- Leads air and dirty water from a moving hose up to a tank, inside a floor robot.
- Datum: centre of a hole in a steel shelf, on its underside. x to the left, y rearward, z up.
- Upper end: points straight up at the datum, 1.2 mm below the shelf, in a flange 3 mm thick with a 25.2 mm bore.
- Lower end: points straight down at x 26, y 134, z -107, and takes a hose of 25 mm bore.
- A blower, 112 mm in diameter, stands at x -34, y -64 and reaches down to z -110.
- An actuator stands below x 26, y 96, up to z -152.
- Suction of about 10 kPa; grit and detergent; the hose tugs as the squeegee lifts.
- 2,000 a year.

Both ends stand upright, but their axes lie 136 mm apart, so the pipe needs two right-angle bends with a level run between. A hose all the way would sag there and hold water, and its pull would wander. A bent tube carries itself from the flange.

The hose's bore sets 25 mm outside. With a 1.5 mm wall the bore is 22 mm, and 304 can be welded to the flange and stands detergent. Both bends have a 40 mm radius, so one bending die makes them and litter passes without a sharp corner.

The level run lies at z -52. That leaves about 11 mm straight above the first bend, enough for the flange, and 15 mm below the second for the hose. The pipe heads away from the blower, which it passes with about 4 mm at the upper end, and crosses well above the actuator.

CAD program (FreeCAD, mm):

```python
"""Suction pipe. The origin lies on the floor under the robot's drive axle; the brief's datum is at (-26, 70, 342), with the same axes."""

import math

import FreeCAD as App
import Part
from FreeCAD import Vector

Z = Vector(0, 0, 1)
SHELF_Z = 342
SUCTION_Y = 204
SUCTION_D = 25
RISER_AT = (-26, 70)
PIPE_R = 40
PIPE_Z = 290
PIPE_END = 235
PIPE_TOP = SHELF_Z - 1.2


def bend(corner, a, b):
    """Start, middle and end of a right-angled bend; a and b are unit vectors leading away from the corner."""
    middle = corner + (a + b) * (PIPE_R * (1 - math.sqrt(0.5)))
    return corner + a * PIPE_R, middle, corner + b * PIPE_R


top, foot = Vector(*RISER_AT, PIPE_TOP), Vector(0, SUCTION_Y, PIPE_END)
upper, lower = Vector(*RISER_AT, PIPE_Z), Vector(0, SUCTION_Y, PIPE_Z)
along = (lower - upper).normalize()
bend_1 = bend(upper, Z, along)
bend_2 = bend(lower, along * -1, Z * -1)

path = Part.Wire([
    Part.makeLine(top, bend_1[0]),
    Part.Arc(*bend_1).toShape(),
    Part.makeLine(bend_1[2], bend_2[0]),
    Part.Arc(*bend_2).toShape(),
    Part.makeLine(bend_2[2], foot),
])

outside = Part.Wire([Part.makeCircle(SUCTION_D / 2, top, Z * -1)])
inside = Part.Wire([Part.makeCircle(SUCTION_D / 2 - 1.5, top, Z * -1)])
result = path.makePipeShell([outside], True, False).cut(path.makePipeShell([inside], True, False))

Part.show(result)
```
